A pump robot's rear grille is cut from one 3 mm steel sheet: thin level slats, joined by four upright strips 6 mm wide. Two strips span 224 mm between the grille's frame edges and two span 247 mm. Alone they are too weak when someone leans on the slats or a branch hits them. Each strip gets a rib behind it.

- One pattern should serve all four strips.
- A push of 100 N at the middle of a strip should bend it by less than 1 mm.
- The rib must not narrow the air's way beyond the strip itself.
- It must stay clear of the frame at both ends, because a panel's edge lies behind it.
- It meets hot, damp air.
- 200 a year.

A bare strip, 6 × 3 mm and 247 mm long, would bow by about 11 mm under 100 N. Depth cures that cheaply, so the rib is a flat bar standing on edge: 22 mm deep and 3 mm thick. Over its own length it bends 0.04 mm.

Since it is thinner than the strip, it hides in the strip's shadow and takes no air.

The length of 220 mm suits the shorter span with 2 mm to spare at each end. On the longer span 13.5 mm of bare strip remains at each end. There 50 N × 13.5 mm on a section modulus of 9 mm³ makes 75 MPa, well within S235.

I cut it from the same 3 mm sheet as the grille, weld it on from behind and coat both together. Corners of 1 mm take off the sharp points.

The model, in FreeCAD:

```python
"""Grille rib."""

import FreeCAD as App
import Part
from FreeCAD import Vector

GUARD_T = 3
RIB_DEEP = 22
RIB_LONG = 220
CORNER_R = 1

plate = Part.makeBox(RIB_LONG, RIB_DEEP, GUARD_T, Vector(-RIB_LONG / 2, 0, 0))
corners = [
    e for e in plate.Edges
    if e.BoundBox.ZLength > GUARD_T / 2
]

result = plate.makeFillet(CORNER_R, corners)
Part.show(result)
```
